- Rear support and seal holder for a pipe that turns with a robot's forearm.
- Pipe: 60 mm outside, 57 inside. It turns ±200° at up to 420°/s, and its end lies 1.8 mm inside the datum.
- Datum: outer face of a fixed 4 mm plate with an 88.4 mm hole and four M4 threads on a 100 mm circle.
- A lip seal 60 × 80 × 8 mm must run on the pipe.
- Hoses and cables enter the pipe here from outside and move sideways.
- Room: another fitting on the plate begins 57 mm from the axis; moving leads begin 19 mm inside the datum.
- Light load, some coolant; 3,000 a year.

One piece can guide the pipe, hold its seal and protect the hoses. The pipe's surface moves at only 7.3 rad/s × 0.03 m = 0.22 m/s under light load, so plain PA6 would serve as the bearing and no separate bush is needed. But PA6 can't hold the seal: in ordinary air it takes up water and grows by some 0.6%, which opens the 80 mm seat by 0.5 mm, and the seal is only 0.2 to 0.35 mm oversize. So the piece is turned from PET tube. PET runs as well and grows by less than 0.2%, or 0.16 mm, even when soaked, which leaves the seal at least 0.04 mm of its oversize. A wide or warm seat can take up that rest, so the seal's rim is also bedded in neutral silicone sealant.

From inside outward, the bore has three steps. An 80 mm seat takes the seal over its full 8 mm. A 60.4 mm bearing leaves the pipe 0.4 mm of play. A 57 mm mouth then matches the pipe's own bore, so hoses meet no step, and its outer edge is flared by 2.5 mm where they rub. The mouth's shoulder stands 0.8 mm clear of the pipe's end.

The body is 88 mm across and reaches 17 mm inside, short of the leads. The 4 mm flange takes four M4 and stops at 112 mm, 1 mm clear of the next fitting. Set dry on the plate, it would let coolant creep under it and through the 0.2 mm gap round the body, past the lip seal. So it is set in a bead of the same sealant, with some on the screws' threads, which go right through the plate.

The part in build123d (millimetres):

```python
"""J4 liner."""

import math
from collections import namedtuple
from build123d import *

PASSAGE = 57  # bore for the tool's lines
LEAD, FLARE = 0.6, 2.5  # lead-in chamfers; mouths that cables leave
DRILL_POINT = 140
Metric = namedtuple("Metric", "pitch core clear head sink key")
M = {
    3: Metric(0.5, 2.5, 3.4, 5.5, 6, 2.5),
    4: Metric(0.7, 3.3, 4.5, 7, 7.5, 3),
    5: Metric(0.8, 4.2, 5.5, 8.5, 10, 4),
    6: Metric(1, 5, 6.6, 10, 11, 5),
    8: Metric(1.25, 6.8, 9, 13, 15, 6),
    10: Metric(1.5, 8.5, 11, 16, 18, 8),
    12: Metric(1.75, 10.2, 13.5, 18, 20, 10),
}
SEALS = {60: (80, 8), 61: (69, 5), 70: (90, 10), 80: (100, 10), 85: (93, 6), 100: (115, 7), 110: (130, 12)}  # shaft: outside, width
LINER_CIRCLE = 100
PIPE_D = 60
LINER_D = 88
Z = Vector(0, 0, 1)


def at_z(z):
    return Plane.XY.offset(z)


def polar(r, angle, about=(0, 0)):
    return (about[0] + r * math.cos(math.radians(angle)), about[1] + r * math.sin(math.radians(angle)))


def ring(d, count, start=0, about=(0, 0)):
    return [polar(d / 2, start + 360 * k / count, about) for k in range(count)]


def spots(plane, points):
    return [plane.from_local_coords(tuple(p)) for p in points]


def outline(corners):
    """A face within corners (x, y) or (x, y, radius)."""
    points, bends = [Vector(*c[:2]) for c in corners], []
    for k, corner in enumerate(corners):
        here, radius = points[k], corner[2] if len(corner) > 2 else 0
        back, on = (points[k - 1] - here).normalized(), (points[(k + 1) % len(points)] - here).normalized()
        if radius:
            half = math.acos(back.dot(on)) / 2
            leg, rise = radius / math.tan(half), radius / math.sin(half) - radius
            bends.append((here + back * leg, here + (back + on).normalized() * rise, here + on * leg))
        else:
            bends.append((here,))
    edges = []
    for bend, following in zip(bends, bends[1:] + bends[:1]):
        if len(bend) == 3:
            edges.append(Edge.make_three_point_arc(*bend))
        edges.append(Edge.make_line(bend[-1], following[0]))
    return Face(Wire(edges))


def turned(profile, plane=Plane.XY):
    """A solid of revolution about the plane's normal, from corners (radius, height)."""
    return plane * Solid.revolve(Plane.XZ * outline(profile), 360, Axis.Z)


def facing(at, axis):
    return Plane(Vector(at), z_dir=axis)


class Drilled(namedtuple("Drilled", "points axis d depth sink sink_height reamed", defaults=(0, 0, False))):
    """Plain holes. The points lie where the screw heads bear; a counterbore rises from there."""

    def solids(self):
        r = self.d / 2
        mouth = [(0, self.sink_height), (self.sink / 2, self.sink_height), (self.sink / 2, 0), (r, 0)] if self.sink else [(0, 0.2), (r, 0.2)]
        tip = self.depth + r / math.tan(math.radians(DRILL_POINT / 2))
        return [turned(mouth + [(r, -self.depth), (0, -tip)], facing(p, self.axis)) for p in self.points]


def machine(features):
    """Cuts the features from the part that is being built."""
    for feature in features.values():
        add(feature.solids(), mode=Mode.SUBTRACT, clean=False)


LINER_BOLTS = ring(LINER_CIRCLE, 4)


def stepped(outside, inside):
    """The profile of a turned piece from steps (diameter, z from, z to); a step marked "fit" gets its lead-ins, one marked "flared" wide ones."""

    def side(steps, way):
        points = []
        for k, (d, z0, z1, *fit) in enumerate(steps):
            r, lead = d / 2, FLARE if "flared" in fit else LEAD
            free = [fit and (not 0 <= j < len(steps) or way * (d - steps[j][0]) > 2 * lead) for j in (k - 1, k + 1)]
            points += [(r - way * lead, z0), (r, z0 + lead)] if free[0] else [(r, z0)]
            points += [(r, z1 - lead), (r - way * lead, z1)] if free[1] else [(r, z1)]
        return points

    return side(outside, 1), side(inside, -1)


class Round(namedtuple("Round", "outside inside holes gland", defaults=({}, None))):
    """A turned piece about Z, the holes that are drilled in it afterwards, and its O-ring groove."""

    sides = property(lambda self: stepped(self.outside, self.inside))


def clearance(z, points, size, depth, sunk=0):
    """Screw holes from above, the heads bearing at z."""
    return Drilled(spots(at_z(z), points), Z, M[size].clear, depth + 1, sunk and M[size].sink, sunk)


LINER_SEAL_Z = -9
LINER = Round(  # the pipe's rear bearing, with its seal; of PET, for PA6 swells and lets the seal go. Seal and flange are set in sealant
    [(LINER_D, -17, 0, "fit"), (112, 0, 4, "fit")],
    [(SEALS[PIPE_D][0], -17, LINER_SEAL_Z, "fit"), (PIPE_D + 0.4, LINER_SEAL_Z, -1, "fit"), (PASSAGE, -1, 4, "flared")],
    dict(screws=clearance(4, LINER_BOLTS, 4, 4)),
)
piece = LINER

outside, inside = piece.sides
with BuildPart() as part:
    revolve(Plane.XZ * outline(outside + inside[::-1]), Axis.Z)
    if piece.gland:
        add(piece.gland.solids(), mode=Mode.SUBTRACT)
    machine(piece.holes)

result = part.part
```
